Each of a drone's two booms is clamped under the wing by saddles. At the front saddle a sleeve must fill the space between boom and saddle, and strengthen the boom where bending peaks.

All positions run along the boom from the saddle's middle:

- Boom: 25 mm outside, 1.5 mm wall.
- Saddle: 20 mm long, 30.05 mm bore, clamped by a screw.
- Two 4 mm dowels enter horizontally at the middle, one from each side, through sleeve and boom wall.
- A cable slot in the boom's side wall ends 32 mm behind.
- Load: a rotor 590 mm ahead lifts with 41 N, which bends the boom vertically with 24 N m.

Six sleeves are needed a year, for outdoor use in dry weather.

Bending is greatest at the saddle: 24 N m on the bare boom, with its 614 mm³ section modulus, is 39 MPa, and the clamp squeezes the thin wall at the same place. A glued sleeve answers both.

I saw it from phenolic laminate tube, 30 mm outside with a 2.4 mm wall. The bore is 25.2 mm, for 0.1 mm of glue all round. Boom and sleeve together have about 1,840 mm³, so the stress under the saddle falls to 13 MPa.

The sleeve is 40 mm long. It stands out 10 mm beyond each saddle face, so the clamp's edge never bears on the bare boom, and it ends 12 mm short of the cable slot.

A 4.05 mm hole goes through both walls for the dowels. It lies at the sides, where vertical bending is least. The same dowels hold the sleeve in place while the glue sets.

The part in CadQuery (millimetres):

```python
"""Front sleeve. It lies along x, with the saddle's middle at x = 630 and the rotor toward +x."""

import cadquery as cq

CLOCK_HOLE = 4.05
SLEEVE_D = 30
SLEEVE_WALL = 2.4
FRONT_SLEEVE = (610, 650)
WING_TE = 400
BOLT_YS = (93, 230)


def lengthwise(d, y, z=0, x=0):
    """A round hole or boss along y."""
    return (
        cq.Workplane("XZ", origin=(x, sum(y) / 2, z))
        .circle(d / 2)
        .extrude(abs(y[1] - y[0]) / 2, both=True)
    )


def tube(d, wall, x):
    """A length of tube along x."""
    return (
        cq.Workplane("YZ", origin=(x[0], 0, 0))
        .circle(d / 2)
        .circle(d / 2 - wall)
        .extrude(x[1] - x[0])
    )


def around(half):
    return (-half, half)


SADDLE_PINS = [WING_TE + y for y in BOLT_YS]
ends = FRONT_SLEEVE
pin = SADDLE_PINS[1]

result = tube(SLEEVE_D, SLEEVE_WALL, ends).cut(
    lengthwise(CLOCK_HOLE, around(SLEEVE_D), x=pin)
)
```
